A 37 kg table moves ±395 mm. This left-hand body carries one of its two magnet tracks and recoils on air. Datum: lower inner edge at mid length; x outward, y rearward, z up.
- Channel: x −3 to 153, z −3 to 117, y −815 to 835. Its inner wall ends at z 49, below the coil. Recoil ±55 mm.
- Mass with the 45 kg track: at least 146 kg.
- Track: 105 × 1,254 × 48, its slot open inward at z 73. M6 at x 91, y ±313.5 plus 0, ±114 and ±228. A 15 mm cover lies on its front half.
- Porous faces, 80 × 40 × 6, run on floor and both walls, 3 mm proud. Each lifts 480 N at 5 bar.
- From the rear end: springs Ø24 × 255 at x 50, z 25; damper Ø19.8 × 170 at x 90, z 25; sensor rod Ø7, reaching 145, at x 70, z 40. A 6 mm cap holds the springs in, on four M5 at x 34 and 106, z 11 and 39.
- Craned in from above. 12 a year.

Weight in little room asks for steel, and mild steel bar is the cheapest. A body of 150 × 112 × 1,500 nearly fills the channel between its proud faces. After the track's bay is cut, 0.0161 m³ remain, or 126 kg before drilling. With the track it makes about 170 kg.

The bay's floor is at z 49, half the track's 48 mm below its slot, and the bay is open on the inner side where the coil enters.

Four faces underneath, near the ends, carry 170 × 9.81 / 4 = 417 N on average. The centre of mass, track and cover included, lies about 4 mm outward and 20 mm forward of their middle, so the outer front one carries about 1,668 × 0.54 × 0.514 = 463 N, still below the 480 N it can lift. Two more on each side guide it. One 10 mm gallery, gun-drilled almost from end to end, feeds them all through cross drillings, so a single hose is enough.

The springs, damper and sensor rod get plain bores in the rear end. Three M12 threads, two in the bay's floor and one on top, take eye bolts. It is milled on a portal machine and blackened.

The part in CadQuery (millimetres):

```python
"""Reaction mass left. side: 1 the right one, -1 its mirror image.

Built with x outward, then mirrored: in the finished left one, outward is -x.
"""

import cadquery as cq

RIGHT, BACK, UP = cq.Vector(1, 0, 0), cq.Vector(0, 1, 0), cq.Vector(0, 0, 1)
LEFT, FRONT, DOWN = -RIGHT, -BACK, -UP
SIDES = (-1, 1)
PITCH = {2: 0.4, 3: 0.5, 4: 0.7, 5: 0.8, 6: 1, 8: 1.25, 10: 1.5, 12: 1.75, 20: 2.5}
COUNTERBORE = {2: 4.4, 3: 6, 4: 8, 5: 9.5, 6: 11, 8: 14, 10: 18, 12: 20}
G14 = 13.16  # ISO 228 G1/4
BOND = 0.1
FACE_L, FACE_W, FACE_T, FACE_R = 80, 40, 6, 5
FACE_SEAT, PLENUM = (FACE_L + 2 * BOND, FACE_W + 2 * BOND, FACE_R + BOND), (66, 8)
FACE_PROUD = 3  # of a face bonded straight into a slide
FACE_GLUE = 0.05  # behind the face of a reaction mass
BASE_L = 1650
END = BASE_L / 2
MASS_Y = -10
MASS_W, MASS_L, MASS_H = 150, 1500, 112
BAY_W, BAY_L, BAY_FLOOR = 108, 1334, 49
MASS_FACE_X, MASS_FACE_Y, MASS_FACE_Z = (25, 125), 700, 26
MASS_DUCT_Y, MASS_CROSS_Z, MASS_INLET = 710, 66, (MASS_FACE_X[1], MASS_L / 2, 45)
TRIM_X, TRIM_Y = 132, (-640, -302, -243, 10, 243, 302, 640)
EYE_BOLTS = [*((70, e * 370, BAY_FLOOR) for e in SIDES), ((BAY_W + MASS_W) / 2, 180, MASS_H)]
RECOIL = 55
SPRING_ROOM = 125
COLLAR_T = 5
SPRING_D = 24
SPRING_X, DASHPOT_X, ROD_Z, DASHPOT_L = 50, 90, 25, 170
CAP_X = (SPRING_X + DASHPOT_X) / 2
CAP_SCREWS = [(CAP_X + s * 36, ROD_Z + e * 14) for s in SIDES for e in SIDES]
ANCHOR_Y = END - MASS_Y
MASS_EARTH = (100, MASS_L / 2, 60)
PROBE_Z = 40
PROBE_D = 7
PROBE_L = 175
Y_POLE = 28.5
Y_POLES = 22
Y_YOKE_L = Y_POLE * Y_POLES
Y_TRACK_X = 2
Y_SCREW_X = 89
Y_MOUNTS = [4 * Y_POLE * (k - 2) for k in range(5)]


def holes(body, points, way, d, depth):
    drills = [cq.Solid.makeCylinder(d / 2, depth, cq.Vector(point), way) for point in points]
    return body.cut(cq.Compound.makeCompound(drills))


def threaded(body, points, way, m, depth):
    """Threads that run through, or into a drilling; they are drawn plain, whatever their pitch."""
    return holes(body, points, way, m, depth)


def tapped(body, points, way, m, depth):
    """Blind threads; the core hole runs three pitches deeper."""
    body = threaded(body, points, way, m, depth)
    return holes(body, points, way, round(m - PITCH[m], 1), depth + 3 * PITCH[m])


def face_seat(body, at, way):
    """The seat of a porous face that lies along y, with the plenum behind it."""
    plane = cq.Plane(origin=at, xDir=BACK, normal=way)
    length, width, r = FACE_SEAT
    outline = cq.Sketch().rect(length, width).vertices().fillet(r)
    seat = cq.Workplane(plane).placeSketch(outline).extrude(FACE_T - FACE_PROUD + FACE_GLUE)
    plenum = cq.Workplane(plane).slot2D(*PLENUM).extrude(FACE_T - FACE_PROUD + 1)
    return body.cut(seat).cut(plenum)


side = -1

mass = cq.Workplane("XY").box(MASS_W, MASS_L, MASS_H, centered=(False, True, False))
bay = (
    cq.Workplane("XY", origin=(-10, 0, BAY_FLOOR))
    .box(BAY_W + 10, BAY_L, MASS_H - BAY_FLOOR, centered=(False, True, False))
    .edges("|Z")
    .fillet(6)
)
mass = mass.cut(bay)
mounts = [(Y_TRACK_X + Y_SCREW_X, e * Y_YOKE_L / 2 + y, BAY_FLOOR) for e in SIDES for y in Y_MOUNTS]
mass = tapped(mass, mounts, DOWN, 6, 16)
trims = [(TRIM_X, y, MASS_H) for y in TRIM_Y]  # for trim weights
mass = holes(mass, trims, DOWN, COUNTERBORE[8], 8.5)
mass = tapped(mass, trims, DOWN, 8, 24)
mass = tapped(mass, EYE_BOLTS, DOWN, 12, 24)
ducts = [(x, e * MASS_DUCT_Y, MASS_H) for x in MASS_FACE_X for e in SIDES]
mass = holes(mass, ducts, DOWN, COUNTERBORE[12], 12.5)
mass = tapped(mass, ducts, DOWN, 12, 32)
mass = holes(mass, [(x, y, 0) for x, y, _ in ducts], UP, 6, MASS_H - 32)
for end in SIDES:
    for x in MASS_FACE_X:
        mass = face_seat(mass, (x, end * MASS_FACE_Y, 0), UP)
    for x, way in ((0, RIGHT), (MASS_W, LEFT)):
        mass = face_seat(mass, (x, end * MASS_FACE_Y, MASS_FACE_Z), way)
        mass = holes(mass, [(x, end * MASS_DUCT_Y, MASS_FACE_Z)], way, 4, MASS_FACE_X[0])
    cross = [(MASS_W, end * MASS_DUCT_Y, MASS_CROSS_Z)]
    mass = holes(mass, cross, LEFT, 5, MASS_FACE_X[1])
    mass = threaded(mass, cross, LEFT, 6, 8)
gallery = [MASS_INLET]
mass = holes(mass, gallery, FRONT, 10, MASS_L / 2 + MASS_DUCT_Y + 6)
mass = holes(mass, gallery, FRONT, 11.8, 16)
mass = threaded(mass, gallery, FRONT, G14, 12)
mass = holes(mass, [(SPRING_X, MASS_L / 2, ROD_Z)], FRONT, SPRING_D + 2, 2 * SPRING_ROOM + COLLAR_T)
mass = holes(mass, [(DASHPOT_X, MASS_L / 2, ROD_Z)], FRONT, 20, DASHPOT_L)
mass = holes(
    mass, [(CAP_X, MASS_L / 2, PROBE_Z)], FRONT, PROBE_D + 3, MASS_L / 2 - ANCHOR_Y + PROBE_L + RECOIL + 30
)
mass = tapped(mass, [(x, MASS_L / 2, z) for x, z in CAP_SCREWS], FRONT, 5, 8)
mass = tapped(mass, [MASS_EARTH], FRONT, 4, 9)
if side < 0:
    mass = mass.mirror("YZ")

result = mass
```
